A camera reads codes on the floor through a 70 mm hole in a robot's 10 mm steel base plate. It weighs 190 g, hangs by two M4 threads 30 mm apart, and has a ring light 66 mm across; a 12 mm plug enters its top in the middle. Its mounting face must lie 76 mm above the plate, centred on the hole.

The plate can be tapped. Round the hole's centre the floor is free for 76 mm fore and aft and 40 mm to each side; beyond that stand electrical units. The robot brakes at up to 2 m/s², indoors. Quantity: 200 a year.

The camera has to hang over a hole, so the bracket is a bridge: a hat section bent from 2 mm DC01 sheet and zinc plated. The camera's weight is about 2 N, so stiffness in handling sets the sheet, not strength.

The underside of the top is 76 mm above the plate. The legs stand 104 mm apart inside, which clears the ring light by 19 mm each side and straddles the 70 mm hole.

The bracket is 150 mm long and 60 mm wide, inside the free floor. Four 5.5 mm holes at 130 x 36 mm take M5 screws into the plate, far enough from the legs for the heads. On top are two 4.5 mm holes for the camera and a 16 mm hole for its plug.

The model, in FreeCAD:

```python
"""Camera bracket."""

import math

import FreeCAD as App
import Part
from FreeCAD import Vector

SIDES = (-1, 1)  # left and right, or front and rear
CLEAR = {3: 3.4, 4: 4.5, 5: 5.5, 6: 6.6, 8: 9, 10: 11, 12: 13.5}
EYE_BRACKET_T = 2
EYE_BRACKET_H = 76
EYE_BRACKET_SPAN = 104
EYE_BRACKET_W = 60
EYE_BRACKET_HOLES, FLOOR_EYE_HOLES = (130, 36), 30


def corners(length, width, centre=(0, 0)):
    return [(centre[0] + i * length / 2, centre[1] + j * width / 2) for i in SIDES for j in SIDES]


def pair(pitch, centre=(0, 0)):
    return [(centre[0], centre[1] + j * pitch / 2) for j in SIDES]


def level(points, z):
    """Places at one height."""
    return [Vector(x, y, z) for x, y in points]


def holes(part, d, depth, places):
    down = Vector(0, 0, -1)
    return part.cut([Part.makeCylinder(d / 2, depth, p, down) for p in places])


def rounded(points, radii):
    """Face inside a closed outline, with a radius for each corner (0 leaves it sharp)."""
    starts, ends, arcs = [], [], []
    for k, (p, r) in enumerate(zip(points, radii)):
        if r == 0:
            starts.append(p)
            ends.append(p)
            arcs.append(None)
            continue
        back = (points[k - 1] - p).normalize()
        ahead = (points[(k + 1) % len(points)] - p).normalize()
        half = back.getAngle(ahead) / 2
        start = p + back * (r / math.tan(half))
        end = p + ahead * (r / math.tan(half))
        middle = p + (back + ahead).normalize() * (r / math.sin(half) - r)
        starts.append(start)
        ends.append(end)
        arcs.append(Part.Arc(start, middle, end).toShape())
    edges = []
    for k, arc in enumerate(arcs):
        edges.append(Part.LineSegment(ends[k - 1], starts[k]).toShape())
        if arc:
            edges.append(arc)
    return Part.Face(Part.Wire(edges))


def folded(points, t, r):
    """Section of a bent strip, in the XZ plane: the points lie on one face, the metal to their left; r is the inside radius."""
    points = [Vector(x, 0, z) for x, z in points]
    ways = [(b - a).normalize() for a, b in zip(points, points[1:])]
    lefts = [Vector(-w.z, 0, w.x) for w in ways]
    mitres = [lefts[0], *[(a + b) * (1 / (1 + a.dot(b))) for a, b in zip(lefts, lefts[1:])], lefts[-1]]
    others = [p + m * t for p, m in zip(points, mitres)]
    point_radii, other_radii = [0], [0]
    for left, way in zip(lefts, ways[1:]):
        turns_left = left.dot(way) > 0
        point_radii.append(r + t if turns_left else r)
        other_radii.append(r if turns_left else r + t)
    point_radii.append(0)
    other_radii.append(0)
    return rounded(points + others[::-1], point_radii + other_radii[::-1])


def hat(span, height, length, t, r):
    """Section of a hat bracket that stands on z = 0; span and height are inside."""
    half = [(span / 2, height), (span / 2, 0), (length / 2, 0)]
    return folded([(-x, z) for x, z in half[::-1]] + half, t, r)


t = EYE_BRACKET_T
section = hat(EYE_BRACKET_SPAN, EYE_BRACKET_H, EYE_BRACKET_HOLES[0] + 20, t, t)
bracket = section.translated(Vector(0, -EYE_BRACKET_W / 2, 0)).extrude(Vector(0, EYE_BRACKET_W, 0))
bracket = holes(bracket, CLEAR[5], t, level(corners(*EYE_BRACKET_HOLES), t))
bracket = holes(bracket, CLEAR[4], t, level(pair(FLOOR_EYE_HOLES), EYE_BRACKET_H + t))
bracket = holes(bracket, 16, t, [Vector(0, 0, EYE_BRACKET_H + t)])

result = bracket
Part.show(result)
```
